- Front and sides of a lifter's control box, which must come off for service.
- It slips over a back tray 356.2 x 172.2 mm and 22 mm deep. M4 nuts sit in the tray's short sides, 12 mm from the back and 55 mm above and below the middle.
- The face carries five 22 mm devices in a row (22.3 mm holes, 29.5 mm bezels, blocks 52 mm deep), a gauge with a 62 mm body and 72 mm bezel, and a display for a 68 x 36 mm cut-out.
- A circuit board's face lies 12 mm in front of the back. Its plugs and loops of lead need 50 mm before the blocks.
- Two 6 mm hoses enter on the right, in grommets for 10 mm holes.
- A buzzer inside must be heard.
- Workshop use with gloves.

Everything on the box that the operator sees or presses sits in one folded tray of 1.5 mm DC01, laser-cut so that all openings come in one pass. Outside it measures 360 x 176 mm, which leaves 0.4 mm a side over the back tray for paint.

Depth follows from the stack. Board and posts take 12 mm, plugs and leads 50, the blocks 52, in all 114. I make it 125, which leaves about 61 mm for the leads.

The five devices stand 68 mm apart in a low row, so 38 mm stays free between bezels for a gloved finger. Display and gauge sit above them, where a hand on the buttons does not hide them. The gauge's hole is 63 mm. Nine slots of 70 x 4 mm in the left side let the buzzer out, away from the hoses. Four 4.5 mm side holes take the screws.

The part in CadQuery (millimetres):

```python
"""Box cover."""

import cadquery as cq

SIDES = (-1, 1)
BOX_W, BOX_H, BOX_D, SKIN = 360, 176, 125, 1.5
LID_SCREW = 12
BOX_LID_Z, BOX_HOSES = 55, [(-81, 55), (-56, 68)]  # y, z of the hoses to gauge and display
BUTTON_Z, BUTTON_PITCH, BUTTON_HOLE = -52, 68, 22.3  # IEC 60947-5-1 mounting hole
BUTTONS = [((k - 2) * BUTTON_PITCH, BUTTON_Z) for k in range(5)]
DISPLAY_AT, DISPLAY_W, DISPLAY_H, GAUGE_AT, GAUGE_D = (-72, 26), 68, 36, (72, 26), 62
VENTS, VENT_L, VENT_W, VENT_PITCH = 9, 70, 4, 12


def channel(span, run, depth, t):
    """Web in the plane y = 0 with a flange along each end of span, bent at inner radius t."""
    centered = (True, False, True)
    inner = (
        cq.Workplane("XY", origin=(0, t, 0))
        .box(span - 2 * t, depth, run, centered=centered)
        .edges("|Z and <Y")
        .fillet(t)
    )
    flanges = (
        cq.Workplane("XY")
        .pushPoints([(s * (span - t) / 2, (depth + 3 * t) / 2) for s in SIDES])
        .rect(t, depth - 3 * t)
        .extrude(run / 2 - t - 0.2, both=True)
    )
    return (
        cq.Workplane("XY")
        .box(span, depth, run - 6 * t, centered=centered)
        .edges("|Z and <Y")
        .fillet(2 * t)
        .cut(inner)
        .union(flanges)
    )


def tray(w, h, depth, t):
    """Sheet with four flanges that rise from the web; inner radius t, corners relieved and closed to 0.3."""
    ends = channel(h, w, depth, t).rotate((0, 0, 0), (0, 1, 0), 90)
    return channel(w, h, depth, t).union(ends)


front = cq.Workplane("XZ", origin=(0, -BOX_D, 0))

buttons = front.pushPoints(BUTTONS).circle(BUTTON_HOLE / 2).extrude(-SKIN)
gauge = front.pushPoints([GAUGE_AT]).circle((GAUGE_D + 1) / 2).extrude(-SKIN)
display = (
    front.center(*DISPLAY_AT)
    .rect(DISPLAY_W + 0.6, DISPLAY_H + 0.6)
    .extrude(-SKIN)
    .edges("|Y")
    .fillet(1)
)
lid_screws = (
    cq.Workplane("YZ")
    .pushPoints([(-LID_SCREW, s * BOX_LID_Z) for s in SIDES])
    .circle(4.5 / 2)
    .extrude(BOX_W / 2, both=True)
)
hoses = (
    cq.Workplane("YZ", origin=(BOX_W / 2, 0, 0))
    .pushPoints(BOX_HOSES)
    .circle(10 / 2)
    .extrude(-SKIN)
)
vents = (  # slots for the buzzer
    cq.Workplane("YZ", origin=(-BOX_W / 2, -BOX_D / 2 - 8, 0))
    .rarray(1, VENT_PITCH, 1, VENTS)
    .slot2D(VENT_L, VENT_W)
    .extrude(SKIN)
)

cover = (
    tray(BOX_W, BOX_H, BOX_D, SKIN)
    .translate((0, -BOX_D, 0))
    .cut(buttons)
    .cut(gauge)
    .cut(lid_screws)
    .cut(hoses)
    .cut(display)
    .cut(vents)
)

result = cover
```
